- Turns a dryer's exhaust duct through a right angle, as the short middle piece between two straight tubes. One corner lies under a valve, the other at the foot of the roof stack.
- Both tubes are steel, 102 mm outside with a 2 mm wall. They are welded to this piece.
- Datum: the point where the two tubes' axes cross. Each tube's centreline stops 50 mm from it.
- Flow: 480 m³/h of moist air, at up to 180 °C. While a bed cools, the pressure can reach 14 kPa.
- At the second corner a lagged stack of 7.5 kg stands on the joint.
- Annual quantity: 50.

Joining the two centreline ends takes a straight piece at 45°, 50 × √2 = 70.7 mm long on its axis. The air then turns twice by 45°, which costs less pressure than one sharp turn of 90°.

I saw it from 102 × 2 mm S235 tube, the size of its neighbours, so the walls meet edge to edge for welding. For 50 a year a saw set to an angle is enough, and no bending tool is needed.

- **Mitres, 22.5° at both ends:** each cut halves its 45° turn. Both tubes at a joint then show the same oval, and their edges match all round.
- **Sides:** the cuts lean toward each other and leave 28 mm on the inside of the bend and 113 mm on the outside. The two seams therefore stay well apart.
- **Wall:** at 14 kPa the stress is 0.014 × 51 ÷ 2 = 0.4 MPa, so 2 mm is ample.

The model, in FreeCAD:

```python
"""Exhaust gore.

The origin is one end of its centreline, which runs along z; +x faces the inside of the bend.
The point where the two tubes' axes cross lies at x = -35.4, z = 35.4.
"""

import math
import FreeCAD as App
import Part
from FreeCAD import Vector

REGEN_D = 102
DUCT_T = 2
REGEN_CHAMFER = 50
MITRE = 22.5


def boss(d, z0, z1):
    return Part.makeCylinder(d / 2, z1 - z0, Vector(0, 0, z0))


d = REGEN_D
length = REGEN_CHAMFER * math.sqrt(2)
start = math.tan(math.radians(MITRE))
end = math.tan(math.radians(MITRE))

tube = boss(d, -d, length + d).cut(boss(d - 2 * DUCT_T, -d, length + d))

# side view between the two mitres, a little wider than the duct
x = 0.6 * d
profile = Part.makePolygon([
    Vector(-x, -d, -x * start),
    Vector(x, -d, x * start),
    Vector(x, -d, length - x * end),
    Vector(-x, -d, length + x * end),
    Vector(-x, -d, -x * start),
])
gore = Part.Face(profile).extrude(Vector(0, 2 * d, 0))

result = tube.common(gore)
Part.show(result)
```
